Design the front panel of a bicycle shed's left wall. Measure back from the front face of the door post, up from the slab, and inward from the wall's outer plane.

- The base rail's upright leg backs the panel 10.3 mm inward. Its ledge is 16 high, and screws sit 23.5 high at 45, 245, 445 and 645 back.
- The top rail backs it in the same plane. Its ledge lies 42 below the roof, and screws sit 51 below the roof at the same four stations. The roof is 1,415 high at the front and rises 4.3° to the rear.
- The door post's return covers the outer plane back to 30, with one M4 bolt 18 back and 694 high.
- The next panel overlaps this one from outside at 645, with one M4 bolt 768 high.
- The screws are ST4.2. Screws and bolts have 10 mm sealing washers under their heads.
- Wind: 250 Pa either way. Rain outside.
- Press bed: 1.7 by 0.75 m.

Quantity: 20,000 a year.

Between base and top rail the panel spans up to 1,390 mm with nothing behind it, so it needs depth rather than thickness. I press 0.3 mm galvanised sheet into ribs 10 mm deep at 100 pitch, then trim, pierce and paint it. A rib sees 0.025 x 1,390² / 8 = 6,040 N·mm on about 77 mm³: roughly 80 MPa.

The 20 mm lands lie against the rails and take the screws. The wide crests reach the outer plane, and six of them carry a shallow flute.

The panel is 650 mm wide. Its front edge ends on a crest, 4 mm back, under the post's return. Its rear edge ends 9 mm past the middle of the land at 645, under the next panel. The lower edge is 17 high, 1 above the ledge. The top is cut to the roof's slope, 43 below it. Ten 5.5 mm holes give the screws and bolts room.

The model, in FreeCAD:

```python
"""Left front sheet.

x runs back from the middle of the wall, 945 behind the door post's front face;
y runs outward from the rails' face, 10.3 inside the wall's outer plane; z runs up from the slab.
"""

import FreeCAD as App
import Part
from FreeCAD import Vector
from math import cos, radians, tan

SKIN = 0.3
FRAME = 0.8  # sheet thickness of the rails and posts
CLEAR = 5.5
PITCH, RIB, LAND = 100, 10, 20
FLUTE, FLUTE_DEEP, FLUTE_SIDE = 20, 1.2, 2
LAP = 9  # a wall sheet ends this far past the middle of its last land
DEPTH = 1890  # over the crests
MID_Y = DEPTH / 2
SIDE_END = 941
SIDE_LAP = 300
BASE_LEDGE = 16
BASE_SCREW_Z = 23.5
TOP_FACE = 42
TOP_SCREW = 51
POST_SCREW = 19
STITCH_Z = 768
JAMB_H = 1388
SLOPE, ROOF_Y, ROOF_Z = 4.3, 940, 1486


def roof_z(y):
    return ROOF_Z + (y - ROOF_Y) * tan(radians(SLOPE))


REAR_TOP = roof_z(DEPTH)


def ribs(start, end):
    """The ribbed section between two edges."""
    points = []
    for land in range(-10 * PITCH, 10 * PITCH, PITCH):
        crest = land + PITCH / 2
        flute = [(crest - FLUTE / 2, RIB), (crest - FLUTE / 2 + FLUTE_SIDE, RIB - FLUTE_DEEP),
                 (crest + FLUTE / 2 - FLUTE_SIDE, RIB - FLUTE_DEEP), (crest + FLUTE / 2, RIB)]
        points += [(land - LAND / 2, 0), (land + LAND / 2, 0), (land + LAND / 2 + RIB, RIB),
                   *(flute if start + PITCH / 2 < crest < end - PITCH / 2 else []), (land + PITCH - LAND / 2 - RIB, RIB)]
    middle = [p for p in points if start < p[0] < end]
    return [(start, middle[0][1]), *middle, (end, middle[-1][1])]


Z = Vector(0, 0, 1)

SIDE_LANDS = range(-900, -SIDE_LAP + 1, 2 * PITCH)
SIDE_FOOT = [(u, BASE_SCREW_Z) for u in SIDE_LANDS]
SIDE_HEAD = [(u, roof_z(MID_Y + u) - TOP_SCREW) for u in SIDE_LANDS]
LAP_BOLTS = [(-SIDE_LAP, STITCH_Z)]
JAMB_BOLTS = [(POST_SCREW - FRAME - MID_Y, JAMB_H / 2)]


def bend_radii(points, t, radius):
    """The radius of the section's face at each corner: the inner one, or the outer at a turn to the left."""
    turns = [(b - a).cross(c - b).z for a, b, c in zip(points, points[1:], points[2:])]
    return [radius + t * (turn > 0) for turn in turns]


def other_face(points, t):
    """The corners of the strip's other face, t to the left."""
    normals = [Z.cross(b - a).normalize() for a, b in zip(points, points[1:])]
    pairs = zip([normals[0], *normals], [*normals, normals[-1]])
    return [p + (m + n) * (t / (1 + m.dot(n))) for p, (m, n) in zip(points, pairs)]


def bent_line(points, t, radius):
    """The edges of one face of the section, with its bends, from the first point to the last."""
    edges = []
    start = points[0]
    radii = bend_radii(points, t, radius)
    for a, b, c, r in zip(points, points[1:], points[2:], radii):
        before, after = (b - a).normalize(), (c - b).normalize()
        half = before.getAngle(after) / 2
        reach = r * tan(half)
        bend_start, bend_end = b - before * reach, b + after * reach
        bend_middle = b + (after - before).normalize() * (r / cos(half) - r)
        edges.append(Part.LineSegment(start, bend_start).toShape())
        edges.append(Part.Arc(bend_start, bend_middle, bend_end).toShape())
        start = bend_end
    edges.append(Part.LineSegment(start, points[-1]).toShape())
    return edges


def formed(points, t, radius, start, end):
    """A length of strip, t thick, formed to a section."""
    near = [Vector(x, y, start) for x, y in points]
    far = other_face(near, t)[::-1]
    outline = Part.Wire([
        *bent_line(near, t, radius),
        Part.LineSegment(near[-1], far[0]).toShape(),
        *bent_line(far, t, radius),
        Part.LineSegment(far[-1], near[0]).toShape(),
    ])
    return Part.Face(outline).extrude(Vector(0, 0, end - start))


sheet = formed(ribs(-SIDE_END, LAP - SIDE_LAP), SKIN, 1, BASE_LEDGE + 1, REAR_TOP)

# The top edge follows the roof
above = Part.makeBox(2 * DEPTH, 100, 400, Vector(-DEPTH, -50, -TOP_FACE - 1))
above.Placement = App.Placement(
    Vector(ROOF_Y - MID_Y, 0, ROOF_Z), App.Rotation(Vector(0, 1, 0), -SLOPE)
)

holes = [
    Part.makeCylinder(CLEAR / 2, 4 * RIB, Vector(x, -2 * RIB, z), Vector(0, 1, 0))
    for x, z in SIDE_FOOT + SIDE_HEAD + LAP_BOLTS + JAMB_BOLTS
]

result = sheet.cut(above).cut(holes)
Part.show(result)
```
